- Cools a WiFi module that gives off 0.9 W inside a small drone's closed body. Rotor wash enters through vents in the two side walls, at x ±15.
- Datum: centre of the bay, z 0 on top of the module's metal shield.
- The shield is the only support: x −7 to 5, y −6.5 to 2.5.
- Two round posts, 2.9 mm across, stand at x ±11.9, y 0, each joined to its side wall by a rib 1.1 mm thick.
- Side walls at x ±14.9. Leads rise past at y −7.4.
- More leads cross overhead: stay under z 0.9.
- Every tenth of a gram counts.
- 100,000 a year.

The shield offers only 12 x 9 mm to the air. A flat plate stuck on it with thermal tape can reach out to the vents on both sides, and needs no screws.

It is blanked from 0.3 mm soft aluminium, nearly pure and so a good conductor, in one press stroke. At 27 x 14 mm it ends 1.4 mm short of the side walls. A notch at each end, 3.6 mm wide and deep, lets it drop over the posts and their ribs.

That leaves 27 × 14 − 2 × 3.6² = 352 mm² on top, about three times the shield's top face, for 352 × 0.3 × 0.0027 = 0.29 g. The corners are rounded by 0.8 mm, which is kinder to the leads beside it and to the punch.

The part in CadQuery (millimetres):

```python
"""Heat spreader. Stuck on the WiFi module's shield with thermal tape; its top face is about three times the shield's"""

import cadquery as cq

SPREADER, SPREADER_NOTCH, SPREADER_R = (27, 14, 0.3), 3.6, 0.8


def spreader_outline():
    """A rectangle with a notch at each end, round the two posts."""
    x, y, slot = SPREADER[0] / 2, SPREADER[1] / 2, SPREADER_NOTCH / 2
    end = [(x, -y), (x, -slot), (x - SPREADER_NOTCH, -slot), (x - SPREADER_NOTCH, slot), (x, slot), (x, y)]
    return end + [(-u, -v) for u, v in end]


plate = (
    cq.Workplane("XY")
    .polyline(spreader_outline())
    .close()
    .extrude(SPREADER[2])
    .edges("|Z")
    .fillet(SPREADER_R)
)

result = plate
```
